- All twenty keys of a toy's remote control: each must close a contact on the board below, spring back and feel soft. 200,000 a year.
- Datum: middle of the board's top face, mm.
- Board: 93 x 48, corners R 5, with a pair of open pads under each key.
- Face plate: underside at z 2, 1.6 thick. Its openings are 0.3 larger all round than the keys: two groups of five about (±26, 7.6), three on the middle line, two at (±22, -9.6), five at 14.8 pitch along y -17.
- Contact pills: conductive, 3 x 0.5, one under each key, 1 mm above the pads at rest.
- Locating pins: 2.4 across, at (±40, -20).
- Solder joints to clear: (43.5, -3.3), (43.5, 11.7), (-13.5, -4.2), and two lamp legs at y 21, 2.54 apart.
- Press: a child's finger, about 2 N.

One silicone moulding replaces twenty switches and their caps. I take 35 Shore A and press it in a heated mould with the carbon pills already in place, so they bond as it cures.

Each key stands on a sloped skirt 0.5 thick, which rises 1.5 over a width of 0.95. It should buckle at about 2 N and return by itself; that force has to be tested. The key's top is at z 6, so it stands 2.4 above the face plate and cannot sink flush in its 1 mm travel.

The sheet between keys is 0.8 thick. A rim 1.2 wide rises to z 2, where the face plate clamps it. Five channels, 0.25 deep, run across the underside and let air escape from under the keys. Two 2.5 holes fit the pins, and windows clear the solder joints and lamp legs.

CAD program (FreeCAD, mm):

```python
"""Key mat. In silicone of 35 Shore A a key's skirt should buckle at about 2 N, and the carbon pill under it then bridges two pads of the board."""

import math
import FreeCAD as App
import Part
from FreeCAD import Vector

LEG_PITCH = 2.54
KEY_BOARD = (93, 48, 1.2)
KEY_BOARD_R = 5
KEY_PINS = [(-40, -20), (40, -20)]
MAT_T, MAT_RIM, MAT_VENTS_Y, KEY_H, KEY_STROKE, PILL = 0.8, (1.2, 2), (-17, -9.3, -2, 5, 15), 6, 1, (3, 0.5)
WEB_W, WEB_RISE, WEB_T = 0.95, 1.5, 0.5  # the skirt on which each key stands
CLUSTER = (26, 7.6)
CLUSTER_KEYS = [[(-4, -3.6), (4, -3.6), (4, 3.6), (-4, 3.6)],
                *([(-5.3, s * 6), (5.3, s * 6), (9.5, s * 10.4), (8.6, s * 12.6), (-8.6, s * 12.6), (-9.5, s * 10.4)] for s in (-1, 1)),
                *([(s * 7, -4), (s * 11.3, -8.3), (s * 14.4, -5.6), (s * 14.4, 5.6), (s * 11.3, 8.3), (s * 7, 4)] for s in (-1, 1))]
MIDDLE_KEYS = [[(-6, 16), (6, 16), (8.5, 13), (7.5, 9.4), (-7.5, 9.4), (-8.5, 13)], [(-7.5, 7), (7.5, 7), (6.5, 2), (0, -0.8), (-6.5, 2)],
               [(-6, -6), (6, -6), (8, -11.6), (-8, -11.6)]]
ROW_KEYS, ROW_KEY = [(-22, -9.6), (22, -9.6), *((14.8 * k, -17) for k in range(-2, 3))], (12, 4.8)
AA_Y = (-7.5, 7.5)
BAY, BAY_X, TAIL_Y = (57.5, 30.4), 15, 4.2  # battery bay, off the middle so that its contacts' solder joints lie clear of the keys


def oblong(centre, width, height, radius):
    return [(centre[0] + i * width / 2, centre[1] + j * height / 2, radius) for i, j in ((-1, -1), (1, -1), (1, 1), (-1, 1))]


def outline(z, corners, grow=0):
    """A closed wire at height z round convex corners (x, y, radius), grown all round."""
    flat = [Vector(x, y, z) for x, y, radius in corners]
    way = math.copysign(1, sum(a.cross(b).z for a, b in zip(flat, flat[1:] + flat[:1])))
    turns = []
    for k, corner in enumerate(corners):
        radius = corner[2]
        into = (flat[k] - flat[k - 1]).normalize()
        out = (flat[(k + 1) % len(flat)] - flat[k]).normalize()
        before, after = Vector(into.y, -into.x, 0) * way, Vector(out.y, -out.x, 0) * way
        mitre = (before + after).normalize()
        centre = flat[k] - mitre * (radius / mitre.dot(before))
        turns.append([centre + normal * (radius + grow) for normal in (before, mitre, after)])
    edges = []
    for turn, following in zip(turns, turns[1:] + turns[:1]):
        edges.append(Part.Arc(*turn).toShape())
        edges.append(Part.LineSegment(turn[2], following[0]).toShape())
    return Part.Wire(edges)


def slab(corners, start, end, grow=0):
    """An outline extruded from start to end."""
    return Part.Face(outline(start, corners, grow)).extrude(Vector(0, 0, end - start))


def stepped(key, *levels):
    return Part.makeLoft([outline(z, key, grow) for z, grow in levels], True, True)


KEYS = [*([(s * CLUSTER[0] + x, CLUSTER[1] + y, 1) for x, y in key] for s in (-1, 1) for key in CLUSTER_KEYS),
        *([(x, y, 1) for x, y in key] for key in MIDDLE_KEYS), *(oblong(at, *ROW_KEY, 1) for at in ROW_KEYS)]
KEY_SPOTS = [tuple(sum(corner[i] for corner in key) / len(key) for i in (0, 1)) for key in KEYS]
CONTACT_X = BAY[0] / 2 - 0.25
CONTACT_TAILS = [*((BAY_X + CONTACT_X, y + TAIL_Y) for y in AA_Y), (BAY_X - CONTACT_X, -TAIL_Y)]
LAMP_LEG_Y = 21

sheet, top, slant = oblong((0, 0), *KEY_BOARD[:2], KEY_BOARD_R), MAT_T + WEB_RISE, WEB_W / WEB_RISE
roof = top - WEB_T / 2


def under(z):
    return z, (top - z) * slant - WEB_T * math.hypot(1, slant)


mat = slab(sheet, 0, MAT_RIM[1])
mat = mat.cut(slab(sheet, MAT_T, MAT_RIM[1] + 1, -MAT_RIM[0]))  # the face presses on the rim that is left
mat = mat.multiFuse([stepped(key, (MAT_T, WEB_W), (top, 0), (KEY_H, -0.14)) for key in KEYS])
foot = under(MAT_T / 2)
mat = mat.cut([stepped(key, (-1, foot[1]), foot, under(roof)) for key in KEYS])
pill_z = KEY_STROKE + PILL[1]
mat = mat.multiFuse([Part.makeCylinder(PILL[0] / 2, roof + 0.5 - pill_z, Vector(x, y, pill_z)) for x, y in KEY_SPOTS])
mat = mat.removeSplitter()

vent_l = KEY_BOARD[0] + 2
mat = mat.cut([Part.makeBox(vent_l, 1, 1.25, Vector(-vent_l / 2, y - 0.5, -1)) for y in MAT_VENTS_Y])  # for the air
holes = [Part.makeCylinder(1.25, KEY_H + 2, Vector(x, y, -1)) for x, y in KEY_PINS]
holes += [Part.makeCylinder(1.7, KEY_H + 2, Vector(x, y, -1)) for x, y in CONTACT_TAILS]  # windows over the solder joints
holes.append(slab(oblong((0, LAMP_LEG_Y), LEG_PITCH + 3, 2.8, 1), -1, MAT_T + 0.5))
mat = mat.cut(holes)

result = mat
Part.show(result)
```
